Elbow body of a sealed robot arm, IP67 in coolant, 400 a year. Datum: elbow axis y; x rearward, z up; angles from x toward z.

- Elbow reducer, y=−45: Ø151 spigot, 12 M6 on Ø167 from 15°. Stop blocks: Ø12 dowels at r107, 78° and 128°, M8 15 either side. Zeroing pin Ø10, r113, 169°.
- Its motor, y=28: Ø95 pilot, 4 M8 on Ø115 from 45°. Motor cap, y=104: 6 M5 on Ø182 from 30°.
- Forearm reducer, axis z=170, face x=−298: flange Ø132, back Ø102, 12 M5 on Ø122 from 15°. The forearm's end turns at x=−323; its zeroing gauge takes a Ø4 hole from above at x=−314, y=0.
- Its motor, axis z=85.7, hangs on y=50: M6 at x=−183,−157, z=124.
- Side cover, y=76: M4 at x=−212,−142,−72, z=103,229; x=−239,−45, z=166.
- Cable duct, y=−76, centre (−206,163): Ø76 way; M5 at r64, 72,114,158,214,248,272°; pins Ø5 (r64,231°), Ø6 (r60,30°).
- Loads: 1,390 N m about y; forearm 530 N m sideways.

Two drives at right angles, a belt and a cable loop must share one stiff, tight shell. A cored sand casting gives that in one piece. A356 in the T6 temper keeps it light, since the shoulder has to lift it.

A drum round the elbow axis blends into a tube round the forearm axis, with a bay for the belt motor underneath. The tube's wall is about 8.5 mm.

The elbow motor drives its reducer directly, so the 151 mm spigot seat and the 95 mm motor pilot are both bored from the near side in one set-up. They then share one axis.

The belt motor goes in through the side opening. That opening weakens the wall that carries the forearm's sideways load, so its lower front corner gets a radius of 28 mm.

Inside bosses keep the zeroing hole and the front stop's dowel seat blind, so neither leaks. The M8 holes for the stop blocks and the elbow motor do break through, so their eight screws must go in with thread seal. Two tapped ways in the drum let grease in and air out.

The part in CadQuery (millimetres):

```python
"""Elbow housing."""

import math
import cadquery as cq

ELBOW_RISE = 170
STOCK = 2.5  # on the faces of castings that are machined
DRAFT = 2
LEAD_IN = 0.5
PITCH = {3: 0.5, 4: 0.7, 5: 0.8, 6: 1, 8: 1.25, 10: 1.5, 12: 1.75, 16: 2}
TAP_DRILL = {3: 2.5, 4: 3.3, 5: 4.2, 6: 5, 8: 6.8, 10: 8.5, 12: 10.2, 16: 14}
RING_SQUEEZED = 0.8
NEAR = (0, -1, 0)
FAR = (0, 1, 0)
TOP = (0, 0, 1)
FRONT = (-1, 0, 0)
REAR = (1, 0, 0)
CENTRE, SEAM = (0, 0), 53
REACH = 400


class Hub(tuple):
    """A circle (u, v, r) in an outline; a plain (u, v, r) is a corner with its radius."""


def polar(r, angle, centre=CENTRE):
    return centre[0] + r * math.cos(math.radians(angle)), centre[1] + r * math.sin(math.radians(angle))


def bolt_circle(d, count, first=0, centre=CENTRE):
    return [polar(d / 2, first + 360 * k / count, centre) for k in range(count)]


def spot(side, level, at=CENTRE):
    """The point at this level along a side's axis; at gives the other two of x, y, z."""
    u, v = at
    if side[0]:
        return cq.Vector(level, u, v)
    if side[1]:
        return cq.Vector(u, level, v)
    return cq.Vector(u, v, level)


def heading(a, b):
    """The direction of the tangent from circle a to circle b; a hollow has a negative radius."""
    return math.atan2(b[1] - a[1], b[0] - a[0]) - math.asin((b[2] - a[2]) / math.dist(a[:2], b[:2]))


def circles(outline):
    """The circle of each hub and corner of an outline, which runs anticlockwise."""
    pegs = [c if isinstance(c, Hub) else (*c[:2], 0) for c in outline]
    found = []
    for k, corner in enumerate(outline):
        if not isinstance(corner, Hub):
            come, go = heading(pegs[k - 1], pegs[k]), heading(pegs[k], pegs[(k + 1) % len(pegs)])
            half = math.remainder(go - come, math.tau) / 2
            r = math.copysign(corner[2], half)
            corner = (*polar(r / math.cos(half), math.degrees(come + half) + 90, corner), r)
        found.append(tuple(corner))
    return found


def arcs(outline, inset=0):
    """Start, middle and end of each arc of an outline, set in by inset."""
    rings = [(u, v, r - inset) for u, v, r in circles(outline)]
    found = []
    for k, ring in enumerate(rings):
        come, go = heading(rings[k - 1], ring), heading(ring, rings[(k + 1) % len(rings)])
        sweep = (go - come) % math.tau if ring[2] > 0 else -((come - go) % math.tau)
        found.append([polar(ring[2], math.degrees(come + sweep * t) - 90, ring) for t in (0, 0.5, 1)])
    return found


def contour(outline, level=0, inset=0, side=NEAR):
    """An outline as a wire of arcs and lines."""
    bends = [[spot(side, level, p) for p in arc] for arc in arcs(outline, inset)]
    pairs = zip(bends, bends[1:] + bends[:1])
    return cq.Wire.assembleEdges(
        [edge for a, b in pairs for edge in (cq.Edge.makeThreePointArc(*a), cq.Edge.makeLine(a[2], b[0]))]
    )


def shrunk(outline, inset):
    return [Hub((u, v, r - inset)) for u, v, r in circles(outline)]


def box_outline(u0, v0, u1, v1, r):
    return [(u0, v0, r), (u1, v0, r), (u1, v1, r), (u0, v1, r)]


def prism(outline, start, end, inset=0, side=NEAR):
    face = cq.Face.makeFromWires(contour(outline, start, inset, side))
    return cq.Solid.extrudeLinear(face, spot(side, end - start))


def lofted(*runs):
    """A solid whose skin is lofted through each run of wires; the runs follow one another."""
    ends = [cq.Face.makeFromWires(runs[0][0]), cq.Face.makeFromWires(runs[-1][-1])]
    axis = ends[0].normalAt()
    skin = [
        face
        for run in runs
        for face in cq.Solid.makeLoft(run, len(run) == 2).Faces()
        if abs(face.normalAt().dot(axis)) < 0.999  # leaves out the flat ends of each run
    ]
    return cq.Solid.makeSolid(cq.Shell.makeShell([ends[0], *skin, ends[1]]))


def rise(outline, rim, top, edge=(0, 0), inset=0, side=NEAR, draft=DRAFT):
    """The runs of a drafted wall from rim to top that ends in a rounded edge (width, height)."""
    way, (width, height) = math.copysign(1, top - rim), edge
    lean = (abs(top - rim) - height) * math.tan(math.radians(draft))
    wall = [contour(outline, rim, inset, side), contour(outline, top - way * height, inset + lean, side)]
    if not height:
        return [wall]
    crown = [wall[1]]
    for t in (0.16, 0.33, 0.5, 0.67, 0.84, 1):
        pull = 2 * t * (1 - t) * 0.75
        across, up = ((pull * c + t * t) / ((1 - t) ** 2 + pull + t * t) for c in (0.06, 0.96))
        crown.append(contour(outline, top - way * height * (1 - up), inset + lean + width * across, side))
    return [wall, crown]


def dome(outline, rim, top, edge=(0, 0), **shape):
    return lofted(*rise(outline, rim, top, edge, **shape))


def slab(outline, start, parting, end, edges=(0, 0)):
    """A body that is widest at the parting and drafted to both sides, with a radius on each outer edge."""
    back, forth = (rise(outline, parting, level, (r, r)) for level, r in zip((start, end), edges))
    return lofted(*[run[::-1] for run in back[::-1]], *forth)


def turned(profile, side=TOP, at=CENTRE):
    """A solid of revolution about an axis along that side, from points (radius, level) or (radius, level, corner radius)."""
    points = [spot(side, p[1], polar(p[0], SEAM, at)) for p in profile]
    section = cq.Face.makeFromWires(cq.Wire.makePolygon(points, close=True))
    for point, p in zip(points, profile):
        if len(p) > 2:
            corner = min(section.Vertices(), key=lambda v: (v.Center() - point).Length)
            section = section.fillet2D(p[2], [corner])
    foot = spot(side, 0, at)
    return cq.Solid.revolve(section, 360.0, foot, foot + cq.Vector(*side))


def rod(d, start, end, side=TOP, at=CENTRE):
    return turned([(0, start), (d / 2, start), (d / 2, end), (0, end)], side, at)


def boss(d, root, tip, side=NEAR, at=CENTRE, edge=0, draft=DRAFT):
    """A drafted boss, d across at its tip."""
    foot = d / 2 + abs(tip - root) * math.tan(math.radians(draft))
    return turned([(0, root), (foot, root), (d / 2, tip, edge) if edge else (d / 2, tip), (0, tip)], side, at)


def seam_edges(body, other, whole):
    """The edges along which two joined bodies meet."""
    old = cq.Compound.makeCompound(body.Edges() + other.Edges())
    return [e for e in whole.Edges() if cq.Vertex.makeVertex(*e.positionAt(0.5).toTuple()).distance(old) > 1e-3]


def blended(body, *others):
    """A body with others (body, radius) joined on, each with a fillet along its seam."""
    for other, radius in others:
        whole = body.fuse(other).Solids()[0]
        body = whole.fillet(radius, seam_edges(body, other, whole)).Solids()[0]
    return body


def sunk(profile, side, level, points):
    """The same round room at each point, from (radius, height over the level)."""
    out = sum(side)
    return [turned([(a, level + out * b) for a, b in profile], side, at) for at in points]


def pocket(side, floor, outline):
    return [prism(outline, floor, floor + sum(side) * REACH, side=side)]


def faced(side, level):
    return pocket(side, level, box_outline(-2000, -2000, 2000, 2000, 1))


def bored(side, floor, d, at=CENTRE, mouth=None):
    """A round recess; one with a mouth is an H7 seat with a lead-in at that level."""
    r = d / 2
    if mouth is None:
        profile = [(0, 0), (r, 0), (r, REACH), (0, REACH)]
    else:
        high = abs(mouth - floor)
        profile = [(0, 0), (r, 0), (r, high - LEAD_IN), (r + LEAD_IN, high), (r + LEAD_IN, REACH), (0, REACH)]
    return sunk(profile, side, floor, [at])


def drill_point(d):
    return d / 2 / math.tan(math.radians(59))


def drilled(side, level, points, d, depth):
    r = d / 2
    return sunk([(0, -depth - drill_point(d)), (r, -depth), (r, 4), (0, 4)], side, level, points)


def cored(side, level, points, d, depth, core, under):
    """A hole that is finished to depth, over a core hole that goes on to under."""
    r = d / 2
    profile = [(0, -under - drill_point(core)), (core / 2, -under), (core / 2, -depth), (r, -depth), (r, 4), (0, 4)]
    return sunk(profile, side, level, points)


def reamed(side, level, points, d, depth):
    return cored(side, level, points, d, depth, d - 0.2, depth + 1.5)


def tapped(side, level, points, size, depth):
    return cored(side, level, points, size, depth, TAP_DRILL[size], depth + 3 * PITCH[size])


J3_SERVO_SPIGOT, J3_SERVO_CIRCLE = 95, 115
J3_RV_SPIGOT = 151
J4_WAVE_FLANGE, J4_WAVE_BACK = 132, 102
LARGE_PIN, LARGE_PIN_SHANK = 6, 8.5  # a diamond pin, and how much of it is pressed in
MOTOR_RING = 1.5  # the cord of the O-ring round a main motor's spigot

STOP_SCREWS = [(-15, 0), (15, 0)]
STOP_DOWEL, STOP_DOWEL_SEAT = (12, 24), 14  # takes the blow
J3_CASE_FACE = -45
ZERO_PIN = polar(113, 169)
J3_MOTOR_FACE, DRUM_END, J3_DRUM_R = 28, 104, 100
J3_CASE_SCREWS = bolt_circle(167, 12, 15)
J3_CUP_SCREWS = bolt_circle(182, 6, 30)
J3_STOP_R, J3_STOPS = 107, (128, 78)
J3_DOWEL_BOSS = (20, J3_CASE_FACE + STOP_DOWEL_SEAT + 4)  # across, and its end in the J4 motor's bay
J3_GREASE = [
    cq.Location((0, 0, 0), (0, 1, 0), angle) * cq.Location(cq.Plane((J3_DRUM_R + 0.5, 3, 0), (0, 1, 0), REAR))
    for angle in (-20, 45)
]  # a vent and the inlet
J3_GREASE_WAY = (8, 32)
J3_LEADS, J3_LEADS_WINDOW = polar(88, 100), (40, 31, 62)  # passes the motor's 26 mm plug
J4 = (0, ELBOW_RISE)
J4_SEAM = -320
J4_CASE_FACE = -298
J4_MOTOR = (0, ELBOW_RISE - 84.3)  # a 355 mm belt
J4_BAY = (0, J4_MOTOR[1] - 2)  # leaves the motor room to slide down
J4_CASE_SCREWS, NOSE_R = bolt_circle(122, 12, 15, J4), 73
GAUGE_HOLE = (4, 4)  # across, and a depth that this part doesn't use; the hole on top of the nose takes the gauge that zeros the forearm's turn
ELBOW_SIDE, NECK, BELT_CASE_FRONT = 76, (-206, 163), -248
ELBOW_SPINE = [(-150, 70, 24), Hub((0, 0, 88)), (24, 140, 90), (-50, 228, 60), (-150, 228, 24)]
TOP_PADS, TOP_PAD_FACE = (-185, -125), 246
SIDE_COVER = box_outline(-246, 96, -38, 236, 24)
SIDE_COVER_SCREWS = [(x, z) for x in (-212, -142, -72) for z in (103, 229)] + [(-239, 166), (-45, 166)]
SIDE_RIM, SIDE_WINDOW_CORNER = 14, 28  # the forearm's side loads pass round the window's lower front corner
SIDE_WINDOW = shrunk([(*SIDE_COVER[0][:2], SIDE_RIM + SIDE_WINDOW_CORNER), *SIDE_COVER[1:]], SIDE_RIM)
J4_LEDGE, J4_LEDGE_SCREW_HEIGHT = 50, 124
J4_LEDGE_SCREWS = [(x, J4_LEDGE_SCREW_HEIGHT) for x in (-183, -157)]
NECK_FLANGE_R = 72
NECK_WAY = 76
NECK_SCREWS = [polar(64, angle, NECK) for angle in (72, 114, 158, 214, 248, 272)]
NECK_PIN, NECK_DIAMOND = polar(64, 231, NECK), polar(60, 30, NECK)


def stop_screws(r, angle, centre=CENTRE):
    return [polar(u, angle + 90, polar(r, angle, centre)) for u, _ in STOP_SCREWS]


J3_STOP_SCREWS = [p for angle in J3_STOPS for p in stop_screws(J3_STOP_R, angle)]
MOTOR_RING_DEPTH, MOTOR_RING_ROOM = RING_SQUEEZED * MOTOR_RING, 4


def dowel_seats(face, r, angles, centre=CENTRE):
    return [bored(NEAR, face + STOP_DOWEL_SEAT, STOP_DOWEL[0], polar(r, angle, centre), face) for angle in angles]


def pin_holes(side, level, points):
    """For the shanks of diamond pins and dowels."""
    return reamed(side, level, points, LARGE_PIN, LARGE_PIN_SHANK + 0.5)


def elbow_housing_outside():
    nose, near = J4_SEAM - STOCK, J3_CASE_FACE - STOCK
    tube = turned([(0, nose), (NOSE_R, nose), (NOSE_R, -292, 40), (66.5, -255, 60), (66.5, -42, 50), (0, -42)], REAR, J4)
    belt_case = dome([Hub((*J4_BAY, 52)), Hub((*J4, 60))], -192, BELT_CASE_FRONT, (14, 14), side=REAR, draft=1)
    motor_bay = turned([(0, -220), (48, -220), (48, -62, 20), (0, -62)], REAR, J4_BAY)
    drum = turned([(0, near), (J3_DRUM_R - 0.5, near), (J3_DRUM_R + 1, 0), (J3_DRUM_R - 1, DRUM_END + STOCK), (0, DRUM_END + STOCK)], NEAR)
    elbow = (
        cq.Workplane(obj=blended(tube, (belt_case, 14), (motor_bay, 6), (slab(ELBOW_SPINE, -41, 0, 68, (14, 16)), 5)))
        .union(slab(box_outline(-225, 80, -100, 160, 10), -41, 0, 41))
        .union(blended(drum, (slab([Hub((*ZERO_PIN, 13)), Hub((*polar(88, 160), 20))], near, 0, 40, (0, 8)), 6)))
        .union(turned([(0, 0), (NECK_FLANGE_R + 1.5, 0), (NECK_FLANGE_R, -ELBOW_SIDE - STOCK), (0, -ELBOW_SIDE - STOCK)], NEAR, NECK))
        .union(dome(SIDE_COVER, 0, ELBOW_SIDE + STOCK, inset=-1.6, draft=1.1))
    )
    for x in TOP_PADS:
        elbow = elbow.union(slab(box_outline(x - 16, 215, x + 16, TOP_PAD_FACE, 4), -36, 0, 36))
    for angle in J3_STOPS:
        lug = [Hub((*polar(J3_STOP_R, angle - 10), 16)), Hub((*polar(J3_STOP_R, angle + 10), 16)), Hub((*polar(80, angle), 20))]
        elbow = elbow.union(slab(lug, near, 0, 10))
    return elbow


def elbow_housing_rooms():
    return (
        cq.Workplane(obj=prism(shrunk(ELBOW_SPINE, 9), -26, 58))
        .cut(rod(2 * J3_DRUM_R - 14, -50, 70, NEAR))
        .union(turned([(0, J4_SEAM - 40), (48, J4_SEAM - 40), (48, -258), (58, -258, 4), (58, -51, 42), (0, -51)], REAR, J4))
        .union(dome([Hub((*J4_BAY, 45)), Hub((*J4, 52))], -198, -241.5, (6, 6), side=REAR, draft=1))
        .union(turned([(0, -215), (42, -215), (42, -69, 10), (0, -69)], REAR, J4_BAY))
        .union(prism(box_outline(-215, 88, -70, 150, 4), -34, 34))
        .union(prism(SIDE_WINDOW, 15, ELBOW_SIDE + 40))
        .cut(prism(box_outline(-193, 92, -148, J4_LEDGE_SCREW_HEIGHT + 8, 3), 35.5, J4_LEDGE + 2))
        .cut(boss(18, -44, -28, FAR, J3_STOP_SCREWS[1]))
        .cut(boss(J3_DOWEL_BOSS[0], -44, J3_DOWEL_BOSS[1], FAR, polar(J3_STOP_R, J3_STOPS[0]), 3))  # keeps the stop dowel's seat blind
        .cut(boss(24, -44, -12, FAR, ZERO_PIN, 3))  # keeps the zeroing hole blind
        .union(rod(NECK_WAY, -ELBOW_SIDE - 40, -20, NEAR, NECK))
        .union(turned([(0, -90), (73, -90), (73, 13, 4), (20, 13), (20, J3_MOTOR_FACE + 2), (82, J3_MOTOR_FACE + 2, 4), (83, DRUM_END + 40), (0, DRUM_END + 40)], NEAR))
        .union(rod(*J3_LEADS_WINDOW, NEAR, J3_LEADS))
    )


ELBOW_HOUSING_CUTS = [
    pocket(NEAR, J3_CASE_FACE, [Hub((0, 0, 106)), *[Hub((*polar(J3_STOP_R, angle + way), 20)) for angle in J3_STOPS[::-1] for way in (-10, 10)], Hub((*ZERO_PIN, 19))]),
    bored(NEAR, J3_CASE_FACE + 16, J3_RV_SPIGOT, mouth=J3_CASE_FACE),
    bored(NEAR, J3_MOTOR_FACE + STOCK, J3_SERVO_SPIGOT, mouth=13),
    tapped(NEAR, J3_CASE_FACE, J3_CASE_SCREWS, 6, 16.5),
    tapped(NEAR, J3_CASE_FACE, J3_STOP_SCREWS, 8, 16),
    *dowel_seats(J3_CASE_FACE, J3_STOP_R, J3_STOPS),
    reamed(NEAR, J3_CASE_FACE, [ZERO_PIN], 10, 20),
    faced(NEAR, -ELBOW_SIDE),
    tapped(NEAR, -ELBOW_SIDE, NECK_SCREWS, 5, 9),
    reamed(NEAR, -ELBOW_SIDE, [NECK_PIN], 5, 8),
    pin_holes(NEAR, -ELBOW_SIDE, [NECK_DIAMOND]),
    faced(FAR, DRUM_END),
    bored(FAR, J3_MOTOR_FACE, 142),
    bored(FAR, J3_MOTOR_FACE - MOTOR_RING_DEPTH, J3_SERVO_SPIGOT + MOTOR_RING_ROOM),
    tapped(FAR, J3_MOTOR_FACE, bolt_circle(J3_SERVO_CIRCLE, 4, 45), 8, 18),
    tapped(FAR, DRUM_END, J3_CUP_SCREWS, 5, 11),
    pocket(FAR, ELBOW_SIDE, shrunk(SIDE_COVER, -3)),
    tapped(FAR, ELBOW_SIDE, SIDE_COVER_SCREWS, 4, 9.5),
    pocket(FAR, J4_LEDGE, box_outline(-204, J4_LEDGE_SCREW_HEIGHT - 16.5, -138, 141, 7)),
    tapped(FAR, J4_LEDGE, J4_LEDGE_SCREWS, 6, 16.5),
    faced(FRONT, J4_SEAM),
    bored(FRONT, J4_CASE_FACE, J4_WAVE_FLANGE + 2, J4),
    bored(FRONT, -257, J4_WAVE_BACK, J4, J4_CASE_FACE),
    tapped(FRONT, J4_CASE_FACE, J4_CASE_SCREWS, 5, 15.5),
]
ELBOW_GAUGE = drilled(TOP, ELBOW_RISE + NOSE_R, [(J4_SEAM + 6, 0)], GAUGE_HOLE[0], 8)


def grease_ways(places, size, depth):
    """Drills from each place to a grease room, and taps the mouth for a plug."""
    ways = tapped(TOP, 0, [CENTRE], size, 2 * size) + drilled(TOP, 0, [CENTRE], TAP_DRILL[size], depth)
    return [[way.moved(place) for place in places] for way in ways]


elbow = elbow_housing_outside().cut(elbow_housing_rooms()).val()
for tools in ELBOW_HOUSING_CUTS + [ELBOW_GAUGE] + grease_ways(J3_GREASE, *J3_GREASE_WAY):
    elbow = elbow.cut(*tools)

result = cq.Workplane(obj=elbow)
```
